- Holds a camera at the nose of a spraying drone and lets its tilt be set once.
- Datum: a point on the body's flat nose face; x to the side, y up, z forward. Below y = −28 the face slopes back, by 6 mm at y = −36.
- Pilot holes in the face for 2.9 mm tapping screws, 8.5 mm deep: (±32, −8).
- Camera: 77 g with its lamps, 60 mm wide between its side faces, with an M3 thread in each. Its tilt axis runs along x through y = 23, z = 11.8. It is 26 mm high, reaches 8 mm behind the axis, and widens to 90 mm from 9 mm ahead of it. It looks 8° down.
- The nose below the camera, 82 mm wide and down to y = −36, should be covered by the same piece.
- Hard landings, vibration, mist and rinsing.
- Screws must be reached from the front.
- 3,000 a year.

The tilt axis lies above the body screws, so the piece is a hollow chin with two ears on top. The chin is 82 mm wide, 40 mm high and 22 mm deep, with 2 mm walls, and open at the back against the body. Its back edge is flat, so below y = −28 it stands off the sloping face, by 6 mm at the bottom. The nose is covered from the front, but this gap stays open below; rinse water runs out there.

The ears stand just outside the camera's 60 mm and are 2.6 mm thick at the tip. One 3.2 mm hole runs through both on the tilt axis. The side screws pinch the ears on the camera, and their friction holds the angle. I drill the holes in line after moulding, which avoids a slide on each side.

The body screws sit at the bottom of deep wells from the front, with only 2 mm of plastic under their heads, so short screws do. Six slots open the chin's front.

Left solid, the plastic between each well and the chin's flank would be up to 5.8 mm thick, nearly three times the walls, and would sink and hold voids. So it is cored from the back, leaving 1.4 to 1.5 mm round the well, the flank's 2 mm wall and a rib between them. The rib grows from 0.8 mm at the back to 1.2 mm at the front; a thicker rib would mark the flank. Beside it the core narrows to 1.4 mm, so the chin's inside corners have a radius of only 0.6 mm.

PA6-GF30 keeps the thin ears stiff, and everything but the cross hole draws along z.

CAD program (CadQuery, mm):

```python
"""Camera mount."""

import math
import cadquery as cq

DRAFT = 1
CORE_DRAFT = 0.55
CORNER_R = 1
ROOT_R = 0.6  # inside the chin, where the core is narrow beside the wells
HEAD_SEAT_R = 0.4
BODY_R = 155
FACE_HALF = 38
NOSE_SCREW_X, NOSE_SCREW_Z = 32, -8
MOUNT_HALF, MOUNT_DEPTH, MOUNT_LOW, MOUNT_TOP, MOUNT_WALL, VENTS, VENT_PITCH = 41, 22, -36, 4, 2, 6, 9
CAMERA_AT = (-165, 23)
CAMERA_HALF = 30


def tan(degrees):
    return math.tan(math.radians(degrees))


END_Y = BODY_R * math.sin(math.radians(60)) + FACE_HALF * math.cos(math.radians(60))
CAMERA_PIVOT = (CAMERA_AT[1], -CAMERA_AT[0] - END_Y)


def peg(d, z0, z1, at=(0, 0), draft=0):
    """A round boss or hole, d across at z0, that narrows toward z1."""
    end_r = d / 2 - abs(z1 - z0) * tan(draft)
    return (
        cq.Workplane("XZ", origin=(*at, 0))
        .polyline([(0, z0), (d / 2, z0), (end_r, z1), (0, z1)])
        .close()
        .revolve(360, (0, 0, 0), (0, 1, 0))
    )


def moulded_camera_mount():
    """The nose insert, with z forward: a vented chin and two ears for the camera."""
    width, height = 2 * MOUNT_HALF, MOUNT_TOP - MOUNT_LOW
    middle = (MOUNT_LOW + MOUNT_TOP) / 2
    screws = [(x, NOSE_SCREW_Z) for x in (-NOSE_SCREW_X, NOSE_SCREW_X)]

    # a round wall for each well, tied to the flank by a thin rib
    tip, root = 0.4, 0.4 + MOUNT_DEPTH * tan(CORE_DRAFT)
    tie = (
        cq.Workplane("YZ", origin=(NOSE_SCREW_X, NOSE_SCREW_Z, 0))
        .polyline([(-tip, 0), (tip, 0), (root, MOUNT_DEPTH), (-root, MOUNT_DEPTH)])
        .close()
        .extrude(MOUNT_HALF - NOSE_SCREW_X)
    )
    well = peg(9.4, 0, MOUNT_DEPTH, screws[1], -CORE_DRAFT).union(tie)
    room = (
        cq.Workplane(origin=(0, middle, 0))
        .rect(width - 2 * MOUNT_WALL, height - 2 * MOUNT_WALL)
        .extrude(MOUNT_DEPTH - MOUNT_WALL, taper=2)
        .cut(well)
        .cut(well.mirror("YZ"))
        .edges("not <Z")
        .fillet(ROOT_R)
    )

    mount = (
        cq.Workplane(origin=(0, middle, 0))
        .rect(width, height)
        .extrude(MOUNT_DEPTH, taper=2)
        .faces(">Z")
        .edges()
        .chamfer(1.5)
    )

    ear_x, ear_top = CAMERA_HALF + 1.5, CAMERA_PIVOT[1] + 5
    ear_low, ear_high = MOUNT_TOP - 2, CAMERA_PIVOT[0] + 5
    spread = 2 * ear_top * tan(CORE_DRAFT)
    for x in (-ear_x, ear_x):
        ear = (
            cq.Workplane(origin=(x, (ear_low + ear_high) / 2, 0))
            .rect(2.6 + spread, ear_high - ear_low + spread)
            .extrude(ear_top, taper=CORE_DRAFT)
        )
        mount = mount.union(ear)

    # the inside corners where the ears meet the chin
    mount = mount.edges(
        cq.selectors.BoxSelector((-ear_x - 2, MOUNT_TOP - 1, 1), (-ear_x + 2, MOUNT_TOP + 0.2, ear_top + 1))
        + cq.selectors.BoxSelector((ear_x - 2, MOUNT_TOP - 1, 1), (ear_x + 2, MOUNT_TOP + 0.2, ear_top + 1))
    ).fillet(CORNER_R)

    mount = mount.cut(room)
    for at in screws:
        seat = peg(6.4, MOUNT_WALL, MOUNT_DEPTH, at, -DRAFT).edges("<Z").fillet(HEAD_SEAT_R)
        mount = mount.cut(seat).cut(peg(3.2, 0, MOUNT_WALL, at))

    vents = (
        cq.Workplane(origin=(0, MOUNT_LOW + 16, MOUNT_DEPTH))
        .rarray(VENT_PITCH, 1, VENTS, 1)
        .slot2D(22, 3, 90)
        .extrude(-MOUNT_WALL)
    )
    return mount.cut(vents)


pivot = cq.Workplane("YZ").center(*CAMERA_PIVOT).circle(3.2 / 2).extrude(MOUNT_HALF, both=True)

result = moulded_camera_mount().cut(pivot)
```
